Crews change the dolly's battery through one end of its housing, with wet gloves and no tools. I need the door for that end.

Measure x from the frame's rear wall and z from the floor. The housing's open end fills x 0.4 to 155 and z 52 to 147.5. Its lower rear corner is cut at 45 degrees from x 130, and its upper rear corner is rounded to R9.9. A piano hinge, 1.5 thick, has its axis at z 49, level with the door's outer face within a millimetre; its leaf takes five 3 mm rivets at z 59, from x 14.7 at a pitch of 25.4. A quarter-turn latch with an M12 body goes at x 137, z 107. The door must swing down through 118 degrees without touching the floor. It also keeps the 7 kg pack from sliding out. 150 a year.

A flat stainless plate is enough here. The door gets handled, wetted and knocked, and 304 needs no paint that would chip round the latch. It is 2.28 thick, laser-cut and tumbled to take the sharpness off the edges.

The outline follows the housing: x 1 to 155 and z 52.6 to 147.5, with the 45 degree corner, R9.9 at the upper rear and R3 elsewhere. The 1 mm at the front keeps it off the frame's wall as it swings.

Its top edge is 98.5 from the hinge axis. At 118 degrees that edge hangs 98.5 x sin 28° = 46 below the axis, and the outer face nearly 1 lower, so it stays about 2 above the floor. That is tight but clear, and the door could hardly be taller. The rivet holes are 3.1, and the latch hole is 12.2, an easy fit for the M12 body.

The part in build123d (millimetres):

```python
"""Door, drawn flat: x runs from the frame's middle, 178 ahead of its rear wall, y is the height above the floor, and the outer face is at z = DOOR_T."""

from build123d import *

FRAME_W = 356
SHEET_T = 1.9
LID_R = 8
BOX_X0 = FRAME_W / 2
BOX_X1 = 333
BOX_Z1 = 147.5
BOX_KNEE_X = 308
DOOR_T = 2.28
DOOR_Z0 = 52.6
RIVET_XS = [192.7 + 25.4 * k for k in range(5)]
DOOR_RIVET_Z = 59
RIVET_HOLE = 3.1
LATCH_X = 315
LATCH_Z = 107
LATCH_D = 12


def door_outline():
    with BuildSketch() as sketch:
        Polygon((BOX_X0 + 1, DOOR_Z0), (BOX_KNEE_X + 1, DOOR_Z0), (BOX_X1, DOOR_Z0 + BOX_X1 - BOX_KNEE_X - 1), (BOX_X1, BOX_Z1), (BOX_X0 + 1, BOX_Z1), align=None)
        fillet(sketch.vertices().sort_by_distance((BOX_X1, BOX_Z1))[1:], 3)
        fillet(sketch.vertices().sort_by_distance((BOX_X1, BOX_Z1))[0], LID_R + SHEET_T)
        with Locations([(x, DOOR_RIVET_Z) for x in RIVET_XS]):
            Circle(RIVET_HOLE / 2, mode=Mode.SUBTRACT)
        with Locations((LATCH_X, LATCH_Z)):
            Circle(LATCH_D / 2 + 0.1, mode=Mode.SUBTRACT)
    return sketch.sketch


with BuildPart() as door:
    extrude(door_outline(), amount=DOOR_T)

result = door.part
```
